Between a scanning sonar's electronics tube and its transducer cap sits an oil-filled housing for the motor, used 10 m deep in sewage; fifteen a year. Along the axis from the tube's mouth, positive towards the cap, its neighbours are the tube (61 mm outside, bore 56.2 for 7.5, then 55 to 22 deep, three radial M3 screws at −5); a bearing cover with a 30 spigot from −20 to −8, sealed in the body by a 1.5 mm O-ring at −15 and held by three M3 screws on a 40 circle; a stator of 28 x 12 from −1 to 11; a bearing of 13 x 4 from 19 to 23; the cap, bore 35, seated at 37 by four M3 screws on a 50 circle; and a transformer half of 18 x 3 ending at 50. A clamp grips 61 mm from 3 to 35, the rotor's air gap is 0.3 with 0.04 N m of torque, and the transformer's leads and a 3 mm switch pass at a radius of 11.5.

With an air gap of 0.3 mm, the bearing, stator and cover seats must share one axis. I turn the body from 6061-T6 bar and bore all three from the tube's end in one chucking, stepping down from 30 to 28 to 13 mm. A 27 mm step stops the stator. The 30 mm bore ends 0.3 mm beyond the cover's spigot, so the cover seats on its flange.

Both outer joints are static. A 54.8 mm spigot with one 2 mm O-ring enters the tube, stepped to 56 mm at the screws. A 34.9 mm nose with a 1.5 mm O-ring enters the cap. The motor runs in the oil, so no shaft seal is needed.

A recess of 18 x 1 mm centres the transformer half. Two 3.1 mm holes beside it lead into the motor room, one for the switch and one for the leads. The outside stays a plain 61 mm for the clamp. The body is anodised.

The model, in FreeCAD:

```python
"""Sonar body. The oil-filled motor room: bearing, stator and bell seats are bored from the pod's end.

The pod is the electronics tube, the bell the bearing cover and the boot the cap. z runs towards the cap; the tube's mouth is at z = -45.
"""

import math
import FreeCAD as App
import Part
from FreeCAD import Vector

UP = (0, 0, 1)
DOWN = (0, 0, -1)
THIRDS = (90, 210, 330)
DIAGONALS = (45, 135, 225, 315)
PITCH = {3: 0.5, 4: 0.7, 5: 0.8, 6: 1, 8: 1.25, 12: 1.75}
POD_MOUTH = (56.2, 7.5)
POD_D = 61
POD_WALL = 3
POD_SPIGOT = 20
POD_SCREW = 5
POD_SEAL = 13
POD_CORD = 2
POD_BORE = POD_D - 2 * POD_WALL
POD_END = -45
BODY_END = -8
BOOT_FLANGE = 10
BOOT_BORE = 35
BOOT_PCD = 50
SONAR_NOSE, SONAR_BEARINGS, STEPPER_Z, STEPPER = 3, (-57, -26), -46, (28, 16.4, 12)
BELL_D = 30
BELL_PCD = 40
SONAR_WIRE_R = 11.5
SONAR_WIRE_D = 3.1
SMALL_CORD = 1.5
BELL_RELIEF = 0.3  # ahead of the bell's spigot, so that it seats on its flange alone
COUPLER = (18, 8, 3)
COUPLER_SINK = 1  # depth of the recess that centres the transformer half
BEARING_D = 13
BEARING_W = 4
SHOULDER_BORE = 11


def cos(degrees):
    return math.cos(math.radians(degrees))


def sin(degrees):
    return math.sin(math.radians(degrees))


def spot(x, y, z, way=UP):
    """A place whose z points out of a hole, or up a screw's head."""
    return App.Placement(Vector(x, y, z), App.Rotation(Vector(0, 0, 1), Vector(*way)))


def circle_of(diameter, z, angles, way=UP):
    return [spot(diameter / 2 * cos(a), diameter / 2 * sin(a), z, way) for a in angles]


def radial(diameter, z, angles):
    return [spot(diameter / 2 * cos(a), diameter / 2 * sin(a), z, (cos(a), sin(a), 0)) for a in angles]


def raised(places, by):
    return [place * App.Placement(Vector(0, 0, by), App.Rotation()) for place in places]


BOOT_SCREWS = circle_of(BOOT_PCD, BOOT_FLANGE, DIAGONALS)
BELL_SCREWS = circle_of(BELL_PCD, POD_END - POD_SPIGOT, (30, 150, 270), DOWN)


def turn(*points):
    """Revolves a half section of (diameter, z) corners about Z."""
    corners = [Vector(d / 2, 0, z) for d, z in points]
    face = Part.Face(Part.makePolygon(corners + corners[:1]))
    return face.revolve(Vector(0, 0, 0), Vector(0, 0, 1), 360)


def drum(diameter, z0, z1, bore):
    return turn((bore, z0), (diameter, z0), (diameter, z1), (bore, z1))


def hole(body, places, diameter, depth, above=0):
    peg = Part.makeCylinder(diameter / 2, depth + above, Vector(0, 0, -depth))
    return body.cut([peg.transformed(place.toMatrix()) for place in places])


def tapped(body, places, size, depth, above=0):
    """A thread at its major diameter, drilled three pitches deeper."""
    pitch = PITCH[size]
    body = hole(body, places, size - pitch, depth + 3 * pitch, above)
    return hole(body, places, size, depth, above)


def gland_depth(cord):
    """Radial room of an O-ring, for a squeeze of 20 %."""
    return 0.8 * cord


def seal_groove(body, bore, z, cord):
    width = round(1.35 * cord, 1)
    return body.cut(drum(bore + 1, z - width / 2, z + width / 2, bore - 2 * gland_depth(cord)))


def pod_spigot(mouth, way=-1):
    """Corners of a stepped spigot that enters a pod tube's mouth along way, from its tip to the flange."""
    d, step, deep = POD_BORE - 0.2, POD_MOUTH[0] - 0.2, POD_MOUTH[1]
    return [(across, mouth + way * z) for across, z in ((d - 1.5, POD_SPIGOT), (d, POD_SPIGOT - 2), (d, deep + 1), (step, deep), (step, 0), (POD_D, 0))]


def pod_seal_and_screws(body, mouth, way=-1):
    body = seal_groove(body, POD_BORE, mouth + way * POD_SEAL, POD_CORD)
    return tapped(body, radial(POD_BORE, mouth + way * POD_SCREW, THIRDS), 3, 5.8, above=1)


nose, start, (fore, aft) = BOOT_BORE - 0.1, POD_END - POD_SPIGOT, SONAR_BEARINGS
shoulder = fore + BEARING_W + BELL_RELIEF
part = turn(
    (BELL_D + 1, start), *pod_spigot(POD_END), (POD_D, BODY_END), (nose, BODY_END), (nose, SONAR_NOSE - 1.5), (nose - 1, SONAR_NOSE),
    (SHOULDER_BORE, SONAR_NOSE),
    (SHOULDER_BORE, aft + BEARING_W), (BEARING_D, aft + BEARING_W), (BEARING_D, aft + 0.3), (BEARING_D + 0.6, aft), (STEPPER[0] - 1, aft),
    (STEPPER[0] - 1, STEPPER_Z + STEPPER[2]), (STEPPER[0], STEPPER_Z + STEPPER[2]), (STEPPER[0], shoulder), (BELL_D, shoulder),
    (BELL_D, start + 1.5))
part = pod_seal_and_screws(part, POD_END)
part = seal_groove(part, BOOT_BORE, BODY_END + 5, SMALL_CORD)
part = tapped(part, raised(BOOT_SCREWS, BODY_END - BOOT_FLANGE), 3, 7.5)
part = tapped(part, BELL_SCREWS, 3, 7.5)
part = hole(part, circle_of(2 * SONAR_WIRE_R, SONAR_NOSE, (90, 270)), SONAR_WIRE_D, SONAR_NOSE - aft)
part = hole(part, [spot(0, 0, SONAR_NOSE)], COUPLER[0], COUPLER_SINK)

result = part
Part.show(result)
```
